Two belts drive the rollers of a brush head from outside its left side plate. This cover keeps fingers and splashes out of them.

Datum: side plate's outer face (distances outward), head's front (y, to the rear), 5 mm below the tread cleats (z).
- Large pulleys with belt: radius 33 about y 61 and y 187, z 45.
- Small pulleys: radius 14 about y 75 and y 201, z 139.6, reaching 20.9 mm out.
- Four posts, M4 threads, ending 22 mm out at (y, z) 41, 110; 138, 148; 124, 60; 226, 84.
- Runner below: 15 mm thick, y 5 to 285, top at z 34 when raised.
- Outward limit: 30 mm, since the width is lost to cleaning beside the skirting.
- Lowest edge: z 12.
- A 50 N push must not bring it onto a pulley.
- 300 a year.

The cover is a shallow tray of 1.5 mm 304, laser-cut with four flanges bent toward the side plate. Its outside is 23.5 mm out. The inner face rests on the posts at 22 mm, 1.1 mm clear of the small pulleys. A deeper cover would only cost cleaning width.

The outline follows the belts. It spans y 21 to 238 and rises to z 166, and its front edge slopes back above z 72, as the belt does toward the small pulley.

Below z 34 there are no flanges, so the runner has room at its highest setting. The flat face still hangs down to z 12, level with the underside of the belts, and hides them from the side, so the cover comes off first when the runner is adjusted. A face that ended at z 15, where a bend would begin, would leave the lowest 3 mm of running belt open to a fingertip.

The face alone does not keep fingers out. Between it and the 15 mm runner is a gap of 7 mm, through which a fingertip still reaches the belts from below. So the runner's designer is asked to make the runner, which is cut out round the belts and passes under them, 21 mm thick, with its screw heads sunk; that leaves a gap of 1 mm where the two overlap. Right under the belts the runner's cut-outs dip below the face, to z 7.5 at its lowest setting, and up to 4.6 mm stays open; whether a fingertip can touch the belts there is still to be tested. With the 15 mm runner, the need to keep fingers out is missed.

The posts are about 105 mm apart. A 50 N push between them bends the sheet by roughly 0.1 mm, far less than the clearance. The free lower edge gives more, and is still to be tested.

The model, in CadQuery:

```python
"""Belt cover. A tray, open toward the side plate and over the runner. Its outer face lies on z = 0 and the side plate at z = 23.5; x and y are the brief's y and z."""

import cadquery as cq

HEAD_FOOT = 12
FRONT_T = 1.5
OUTLINE_FOOT = HEAD_FOOT - 2 * FRONT_T  # the face is drawn in by a bend all round, so it ends at HEAD_FOOT, level with the belts
GUARD_OUT, GUARD_OUTLINE = 23.5, [(21, OUTLINE_FOOT), (238, OUTLINE_FOOT), (238, 166), (46, 166), (21, 72)]
GUARD_POSTS = [(41, 110), (138, 148), (124, 60), (226, 84)]
GLIDE_TOP = 32
GLIDE_SET = 2
CLEAR = {3: 3.4, 4: 4.5, 5: 5.5, 6: 6.6, 8: 9}
Z = cq.Vector(0, 0, 1)


def flange(plane, start, end):
    """A wall FRONT_T thick, bent up from the floor on an inner radius of FRONT_T."""
    return (
        cq.Workplane(plane)
        .workplane(offset=start)
        .moveTo(-1, 0)
        .lineTo(0, 0)
        .tangentArcPoint((bend, bend), relative=False)
        .lineTo(bend, GUARD_OUT)
        .lineTo(bend - FRONT_T, GUARD_OUT)
        .lineTo(bend - FRONT_T, bend)
        .tangentArcPoint((0, FRONT_T), relative=False)
        .lineTo(-1, FRONT_T)
        .close()
        .extrude(end - start)
    )


bend = 2 * FRONT_T
floor = cq.Workplane("XY").polyline(GUARD_OUTLINE).close().offset2D(-bend).extrude(FRONT_T)
above_glide = cq.Workplane("XY", origin=(0, GLIDE_TOP + GLIDE_SET, 0)).box(300, 200, FRONT_T, centered=False)
flanged = floor.intersect(above_glide).faces("<Z")

cover = floor
for edge in sorted(flanged.edges().vals(), key=lambda e: e.Center().y)[1:]:
    out = edge.tangentAt(0).cross(Z)
    out = out if out.dot(edge.Center() - floor.val().Center()) > 0 else out * -1
    plane = cq.Plane(edge.Center(), out, out.cross(Z))
    cover = cover.union(flange(plane, 1 - edge.Length() / 2, edge.Length() / 2 - 1))

posts = cq.Workplane("XY").pushPoints(GUARD_POSTS).circle(CLEAR[4] / 2).extrude(FRONT_T)
result = cover.cut(posts)
```
